A caulking gun's trigger has two sides, each 1.9 mm thick and 16 mm apart over their outer faces. One pin design has to join them in two places, so we need 200,000 a year for 100,000 guns.

Take the outer face of the near side as datum. The hole there is 5.6 mm; the far side's is 4.0 mm. In one place the pin is the pivot and turns in a reamed aluminium hub, 11.4 mm wide with a 5.5 mm bore. In the other it pushes and slides on a hardened steel plate 11.2 mm wide. The pivot carries the most, 1.2 kN across the pin.

The pin must not turn in the trigger, and fixing it must not squeeze the sides together, since the hub needs its side play. It should go in from one side, without any adjusting. Rain and sealant get at it.

At 200,000 a year this is a cold-headed rivet in C10C, with every step made by the header.

Under a 7.5 mm head, a 5.7 mm knurl as long as the near side is thick is pressed into the 5.6 mm hole and stops the pin turning. The shank is 5.35 mm, which leaves 0.15 mm in the hub. It ends in a shoulder 14.1 mm from the head, against the inner face of the far side. Peening therefore clamps only that side and can't pull the two together. The tail swells to fill its 4 mm hole and is peened to a head 5.5 mm across.

As a beam between the sides, with the load spread over the hub, the shank sees 1,200 x (14.1/4 - 11.4/8) = 2,520 Nmm, or 168 MPa.

The rivet is case hardened for sliding on the plate. Its tail is then annealed again, because a hard tail would crack under the peen. Zinc plating keeps off rust.

The part in CadQuery (millimetres):

```python
"""Trigger rivet."""

import cadquery as cq

TRIGGER_T = 1.9
CHEEKS_W = 16
RIVET_HEAD = (7.5, 2)
HEAD_LAND = 0.5
SHANK_D = 5.35
KNURL_D = 5.7
TAIL_HOLE = 4
PEENED = (5.5, 1.2)
RIVET_STEPS = [(KNURL_D, TRIGGER_T), (SHANK_D, CHEEKS_W - TRIGGER_T), (TAIL_HOLE, CHEEKS_W)]


def dome(d, height):
    """A rivet head that stands on z = 0."""
    rise = height - HEAD_LAND
    radius = ((d / 2) ** 2 + rise**2) / (2 * rise)
    return (
        cq.Workplane("XZ")
        .lineTo(d / 2, 0)
        .lineTo(d / 2, HEAD_LAND)
        .radiusArc((0, height), -radius)
        .close()
        .revolve(360, (0, 0, 0), (0, 1, 0))
    )


part = dome(*RIVET_HEAD)
for d, depth in RIVET_STEPS:
    part = part.union(cq.Workplane("XY").circle(d / 2).extrude(-depth))

peened = dome(*PEENED).rotate((0, 0, 0), (1, 0, 0), 180).translate((0, 0, -CHEEKS_W))

result = part.union(peened)
```
